A motor's speed controller hangs under the motor's deck on a drone arm. It needs a box that protects it and carries off its heat. Datum: x outward from the motor's axis, depth down from the deck.

- Deck: M3 threads at (-27.5, ±13.5) and (38, ±13.5).
- A tube clamp's face stands at x = -32.
- Controller: 46 x 30 x 1.6 mm, centred on the axis, M2 holes at 40 x 24 mm. Transistors 1 mm high lie on top in three rows, at y = 0 and ±9. Gap pads, 29 x 5.5 x 1.5 mm, should be squeezed to about 1.15 mm.
- Capacitor board, 1.6 mm thick, lying on the controller's top face and reaching x = 56, M2 holes at (38, ±6). Six cans, 10 mm across and 12.5 mm long, hang from it at x = 28.6 and 50.
- Leads enter from the clamp's side. A 1 mm sheet closes the bottom.
- Steady 54 A, air at 40 °C, dust.
- 1,800 a year.

Heat decides the material: the transistors' tops must meet metal that stands in moving air. The housing is milled from 6061, hollowed from below, then faced and tapped from above.

The ceiling is 2 mm thick. Over the transistors a pedestal, 30 mm long, hangs 1.85 mm lower, so the gap pads close to 1.15 mm when the board is screwed to its seats. Those seats lie 6 mm below the deck. The capacitor board rests on a rib 1.6 mm higher, level with its own upper face.

The cans reach 18.5 mm down, so the box is 20 mm deep and clears them from the cover by 1.5 mm. It runs from x = -31, 1 mm off the clamp, to 58, just past the last cans.

Side walls are 1.5 mm. Posts about 8 mm wide surround the M3 screws, which pass right through into the deck. Inside corners have a 2.6 mm radius, which a 5 mm cutter can follow. The inboard end is open 19 mm wide for the leads. Dust gets in there too, and on bare boards it could bridge live joints. So the boards' designer is asked for a conformal coating on both, about 0.05 mm thick, put on after the leads are soldered and before the boards go in. The transistors' tops stay bare for the pads, and so do the signal socket's contacts and the spots that bear on the seats.

CAD program (OpenSCAD, mm):

```openscad
// Controller housing. z points up, and the deck's underside lies at z = 24.

$fn = 96;
eps = 0.01;

CLEAR_3 = 3.4;
DECK_Z = 24;
DECK_W = 36;
HOUSING_X = [-31, 58];
HOUSING_H = 20;
HOUSING_WALL = 1.5;
CEILING = 2;
POST_X = [-27.5, 38];
POST_Y = 13.5;
POST_W = 8;
POCKET_R = 2.6;
ESC_HOLES = [40, 24];
ESC_T = 1.6;
ESC_TOP = DECK_Z - 6;
FET_H = 1;
PEDESTAL_L = 30;
THERMAL_GAP = 1.15;
CAP_SCREW = [POST_X[1], 6];
HOUSING_FOOT = DECK_Z - HOUSING_H;
PEDESTAL_Z = ESC_TOP + FET_H + THERMAL_GAP;
HOUSING_FLOORS = [ESC_TOP, ESC_TOP + ESC_T, PEDESTAL_Z, DECK_Z - CEILING];

// The four corners of a hole pattern.
function corners(size) =
    [for (s = [[1, 1], [-1, 1], [-1, -1], [1, -1]]) [s.x * size.x / 2, s.y * size.y / 2]];

// A whole outline from its left half.
function both_sides(half) =
    concat(half, [for (i = [len(half) - 1:-1:0]) [half[i].x, -half[i].y]]);

module rounded(points, radius) {
    offset(r = -radius) offset(delta = radius)
        offset(r = radius) offset(delta = -radius)
            polygon(points);
}

// Where cover and housing hang from the deck.
housing_screws = both_sides([for (x = POST_X) [x, POST_Y]]);

board_screws = concat(corners(ESC_HOLES), both_sides([CAP_SCREW]));

module housing_outline() {
    translate([(HOUSING_X[0] + HOUSING_X[1]) / 2, 0])
        offset(r = 2)
            square([HOUSING_X[1] - HOUSING_X[0] - 4, DECK_W - 4], center = true);
}

inner = DECK_W / 2 - HOUSING_WALL;
neck = POST_Y - POST_W / 2;
end = HOUSING_X[1] - HOUSING_WALL;
out = HOUSING_X[0] - 8;
pedestal = PEDESTAL_L / 2;
near = ESC_HOLES[0] / 2 - 3;
far = ESC_HOLES[0] / 2 + 3;
rib = [POST_X[1] - POST_W / 2, POST_X[1] + POST_W / 2];
nose = [[rib[1], inner], [end, inner]];

function post(x0, x1) = [[x0, inner], [x0, neck], [x1, neck], [x1, inner]];
function mouth(x) = [[out, neck], [x, neck], [x, inner]];

// The room inside: 0 up to the controller's seats, 1 to the rib that carries
// the capacitor board, 2 to the pedestal, 3 to the ceiling.
housing_pockets = [
    [concat(mouth(POST_X[0] + POST_W / 2), post(rib[0], rib[1]), [[end, inner]])],
    [concat(mouth(-near), post(near, far), post(rib[0], rib[1]), [[end, inner]])],
    [concat(mouth(-near), post(near, far), [[rib[0], inner]]), nose],
    [[[out, neck], [-pedestal, neck]],
     [[pedestal, neck], [far, neck], [far, inner], [rib[0], inner]],
     nose]
];

module hole(radius) {
    translate([0, 0, HOUSING_FOOT - 1])
        cylinder(r = radius, h = HOUSING_H + 2);
}

module housing() {
    difference() {
        translate([0, 0, HOUSING_FOOT])
            linear_extrude(HOUSING_H)
                housing_outline();

        for (level = [0:len(HOUSING_FLOORS) - 1]) {
            low = (level == 0 ? HOUSING_FOOT : HOUSING_FLOORS[level - 1]) - eps;
            high = HOUSING_FLOORS[level];
            for (half = housing_pockets[level])
                translate([0, 0, low])
                    linear_extrude(high - low)
                        rounded(both_sides(half), POCKET_R);
        }

        for (p = housing_screws)
            translate(p) hole(CLEAR_3 / 2);
        for (p = board_screws)
            translate(p) hole(1);
    }
}

housing();
```
